In a vacuum evaporation cell, four bare heater leads at up to 40 V pass through windows in a metal base plate, and this part keeps them centred there. It lies on the base's front face, inside a metal liner of 48.8 mm bore, and is strung on three 1.5 mm tie wires at radius 22.5 mm, near 60°, 180° and 300°. From the cell's axis, the 1.5 mm leads stand at x = 19.6 and 22.2 mm, y = ±3.95 mm. Two 3 mm valve rods slide through at y = ±16.5 mm. Thermocouple sheaths of 2.5 mm pass on the axis and at (−16.5, 3.95) and need steadying. The base has a 16 mm central bore through which the heater space is pumped to 1e-10 mbar. The charge ahead is heated to 700 °C. Forty a year are wanted; mechanical load is slight.

Bare leads beside metal need an insulator that stays clean when hot in ultra-high vacuum. Pyrolytic boron nitride does both. It is deposited as a flat plate, so the guide is a plain disk 2 mm thick with drilled holes and nothing raised.

At 48.5 mm across it clears the liner by 0.15 mm a side. Leads and ties share one drill size: 1.7 mm leaves 0.1 mm round each wire, so a lead can't wander to the edge of its window. Neighbouring lead holes are 2.55 mm apart, which leaves a web of 0.85 mm.

The thermocouple sheaths get 2.7 mm holes, close enough to steady them. The valve rods get 3.6 mm, so they slide without rubbing here. Four 4 mm vents on an 11 mm circle fall wholly within the base's 16 mm bore and keep the pumping path open.

The model, in build123d:

```python
"""Lead guide."""

from math import asin, cos, degrees, hypot, radians, sin
from build123d import *

SHEET_PLAY = 0.2
PORT_X = 18
PORT_ANGLE = 18
PIN_PITCH = 7.9
BEAD_D = 2.5
LEAD_Y = PIN_PITCH / 2
INNER_X, OUTER_X = (PORT_X + k * LEAD_Y / cos(radians(PORT_ANGLE)) for k in (-1, 1))
RING_D = 48.5
RING_ROD_HOLE = 3.6
GUIDE_T = 2
GUIDE_VENT = 4
GUIDE_VENT_R = 5.5
CRUCIBLE_WIRE_R, NOZZLE_WIRE_R = 20, hypot(OUTER_X, LEAD_Y)
CRUCIBLE_PLACES, NOZZLE_PLACES, TIE_PLACES = 26, 49, (7, 24, 41)  # the ties take three places on the nozzle filament's circle
TIE_D = 1.5
SENSOR_X = 16.5
ROD_Y = 16.5
CUT = Mode.SUBTRACT


def circle_of(r, n, start=0):
    return [(r * cos(radians(start + 360 * k / n)), r * sin(radians(start + 360 * k / n))) for k in range(n)]


def wire_circle(r, n):
    """Where a filament passes through its rings; the first and last pass run on to its leads."""
    start = degrees(asin(LEAD_Y / r))
    return [circle_of(r, 1, start + k * (360 - 2 * start) / (n - 1))[0] for k in range(n)]


RODS = circle_of(ROD_Y, 2, 90)
NOZZLE_SENSOR, CRUCIBLE_SENSOR = (-SENSOR_X, LEAD_Y), (0, 0)
CRUCIBLE_PASSES, NOZZLE_CIRCLE = wire_circle(CRUCIBLE_WIRE_R, CRUCIBLE_PLACES), wire_circle(NOZZLE_WIRE_R, NOZZLE_PLACES)
TIES = [NOZZLE_CIRCLE[k] for k in TIE_PLACES]
NOZZLE_PASSES = [place for place in NOZZLE_CIRCLE if place not in TIES]
CRUCIBLE_LEADS, NOZZLE_LEADS = ([passes[0], passes[-1]] for passes in (CRUCIBLE_PASSES, NOZZLE_PASSES))


def holes(d, places):
    with Locations(*places):
        Cylinder(d / 2, 400, mode=CUT)


def make_tube(d, bore, length):
    with BuildPart() as tube:
        with BuildSketch():
            Circle(d / 2)
            if bore:
                Circle(bore / 2, mode=CUT)
        extrude(amount=length)
    return tube.part


TIE_HOLE, SHEATH_HOLE = TIE_D + SHEET_PLAY, BEAD_D + SHEET_PLAY
LEAD_GUIDE = 0, GUIDE_T, {TIE_HOLE: TIES + CRUCIBLE_LEADS + NOZZLE_LEADS, SHEATH_HOLE: [NOZZLE_SENSOR, CRUCIBLE_SENSOR],
                          RING_ROD_HOLE: RODS, GUIDE_VENT: circle_of(GUIDE_VENT_R, 4)}


def make_ring(bore, thickness, drills):
    with BuildPart() as ring:
        add(make_tube(RING_D, bore, thickness))
        for d, places in drills.items():
            holes(d, places)
    return ring.part


result = make_ring(*LEAD_GUIDE)
```
